A 10 kg starter battery sits in a frame low in a machine that drives over reinforcement bars. This part holds it down from above.

- Battery top: 197 mm long, 130 mm wide, flat.
- Two upright M6 threaded rods stand on the battery's long centre line, 111 mm either side of its middle. A nut on each pulls down with up to 1 kN.
- On one side, live metal at the plus terminal begins 23 mm from that centre line. It must never be touched, even if the part slips a little.
- Acid mist and wash water.
- Comes off with one spanner when the battery is changed.
- 200 a year.

The rods stand only 12.5 mm beyond the battery's ends, so a plain flat strip is enough. At 1 kN on a rod the moment at the battery's edge is 12.5 N·m. A section of 30 × 5 mm has 125 mm³, which gives 100 MPa, well inside S235.

Its 30 mm width puts the edge 15 mm from the centre line and 8 mm from the live metal. The 6.6 mm holes allow only 0.3 mm of slip around each rod, but that alone does not keep the gap: a rod's core is only 4.8 mm thick under its thread and the rod is some 200 mm tall, so about 16 N at its top bends it by 8 mm. Only the grip of tight nuts holds the strip in place. With a nut slack or off, it can reach the live metal and short the battery to the frame through the rods. So the strip still needs a heat-shrink sleeve, 200 mm long, over its middle between the nuts, and the battery's minus lead must come off before the nuts do.

The strip is laser-cut with its two holes and 5 mm corner radii, and needs no bending. Powder coating resists acid mist and adds some insulation. It is 246 mm long, which leaves 12 mm of steel beyond each hole's centre.

The model, in build123d:

```python
"""Battery bar."""

from build123d import *

BATTERY_ROD_Y = 111
CLEAR = {4: 4.5, 5: 5.5, 6: 6.6, 8: 9, 10: 11, 12: 13.5, 14: 15.5, 16: 17.5}  # clearance holes to ISO 273, by thread size
CUT = Mode.SUBTRACT


def outline(points, plane=Plane.XY):
    """A polygon; a third number rounds that corner."""
    with BuildSketch() as s:
        Polygon(*[p[:2] for p in points], align=None)
        for p in points:
            if len(p) > 2:
                fillet(s.vertices().sort_by_distance((*p[:2], 0))[0], p[2])
    return plane * s.sketch


def oblong(w, h, r=0, at=(0, 0), plane=Plane.XY):
    return outline([(at[0] + a * w / 2, at[1] + b * h / 2, *([r] if r else [])) for a, b in ((-1, -1), (1, -1), (1, 1), (-1, 1))], plane)


def circles(d, spots=((0, 0),), plane=Plane.XY):
    return Sketch([plane * Pos(*p) * Face(Wire.make_circle(d / 2)) for p in spots])


with BuildPart() as p:
    extrude(oblong(30, 2 * BATTERY_ROD_Y + 24, 5), amount=5)
    extrude(circles(CLEAR[6], [(0, -BATTERY_ROD_Y), (0, BATTERY_ROD_Y)]), amount=5, mode=CUT)

result = p.part
```
